At each end of a picking robot's forearm rods a socket holds a plastic cup, 20 mm across and 9.5 mm deep, which covers half of a 16 mm ball; the ball's stud stands square to the rod and leans up to 41 degrees either way along it. From the ball's centre, a carbon tube of 16 mm outside and 13 mm bore begins at 58 mm, and a spring yoke swings on a 4 mm pin at 46 mm, square to rod and stud, with 19.3 mm between its bearing faces. The rod carries 350 N in push or pull, the yoke presses the socket onto its ball with about 113 N, worn cups must come out on the spot, splashes are usual, and 1800 sockets are made a year.

The socket moves with the platform, so it should be light, and 350 N is little for it. I turn it from 6061 bar and then mill the open side.

A 31 mm round head surrounds the cup. Everything on the stud's side of the ball's centre is cut away up to 22 mm along the rod, which gives the stud room to lean. In the half-round neck 14 mm from the ball's centre, rod and spring together give about 14 MPa. The weakest place is the spigot at the tube's mouth: the yoke's 113 N, 46 mm from the ball, bends it with 5.2 N m, and with the rod's force that gives about 28 MPa. 6061-T6 yields at some 240 MPa. Behind the cup 6 mm of metal remain, with an M4 thread through it: a screw turned in from the back pushes the worn cup out.

The 20 mm shank has two flats, 19 mm apart, from 38 mm onward. They guide the yoke with 0.15 mm of play on each side.

A 12.8 mm spigot, 30 mm long, is bonded into the tube with a 0.1 mm glue gap all round. Over some 1200 mm² the glue sees 0.3 MPa of shear from the rod's force. The yoke's 5.2 N m adds up to 2.7 MPa across the gap at the spigot's ends, which is still little for a structural epoxy.

The part in build123d (millimetres):

```python
"""Socket."""

import math
from build123d import *

BOND = 0.1
EDGE = 0.5
LEAD = 1
HEAD_D, SHANK_D, SHANK_L, NECK_R, SCOOP_AT, SCOOP_R = 31, 20, 58, 6, 22, 8
CUP_D = 20
CUP_H = 9.5
EJECTOR = 4
TUBE_BORE = 13
SPIGOT_L = 30
PIVOT_AT = 46
PIVOT_D = 4
SHANK_FLATS, SHANK_FLATS_AT = 19, 38  # the yoke's bearing faces slide on two flats, which run out at the shank's end
UP = (Align.CENTER, Align.CENTER, Align.MIN)
DOWN = (Align.CENTER, Align.CENTER, Align.MAX)


def corner_at(sketch, x, y, z=0):
    return sketch.vertices().sort_by_distance((x, y, z))[0]


def socket_section():
    meet, spigot = math.sqrt(HEAD_D**2 - SHANK_D**2) / 2, (TUBE_BORE - 2 * BOND) / 2
    with BuildSketch(Plane.XZ) as section:
        with BuildLine():
            Polyline((0, -HEAD_D / 2), (0, SHANK_L + SPIGOT_L), (spigot - LEAD, SHANK_L + SPIGOT_L), (spigot, SHANK_L + SPIGOT_L - LEAD), (spigot, SHANK_L),
                     (SHANK_D / 2 - LEAD, SHANK_L), (SHANK_D / 2, SHANK_L - LEAD), (SHANK_D / 2, meet))
            ThreePointArc((SHANK_D / 2, meet), (HEAD_D / 2, 0), (0, -HEAD_D / 2))
        make_face()
        fillet(corner_at(section, SHANK_D / 2, meet), NECK_R)
    return section.sketch


with BuildPart() as socket:
    revolve(socket_section(), Axis.Z)
    with BuildSketch(Plane.XZ) as scoop:  # the open face, which runs out into the shank
        with Locations((0, SCOOP_AT)):
            Rectangle(HEAD_D, 2 * HEAD_D, align=(Align.MIN, Align.MAX))
        fillet(corner_at(scoop, 0, SCOOP_AT), SCOOP_R)
    extrude(amount=HEAD_D, both=True, mode=Mode.SUBTRACT)
    with Locations(Plane.YZ):
        Hole(CUP_D / 2, CUP_H)
        Hole(EJECTOR / 2)
        Cone(CUP_D / 2 - EDGE, CUP_D / 2 + EDGE, 2 * EDGE, align=DOWN, mode=Mode.SUBTRACT)
    with Locations(*[(0, side * (SHANK_FLATS + SHANK_D) / 2, SHANK_FLATS_AT) for side in (-1, 1)]):
        Box(SHANK_D, SHANK_D, SHANK_L, align=UP, mode=Mode.SUBTRACT)
    with Locations(Plane.XZ.location * Pos(0, PIVOT_AT)):
        Hole(PIVOT_D / 2)

result = socket.part
```
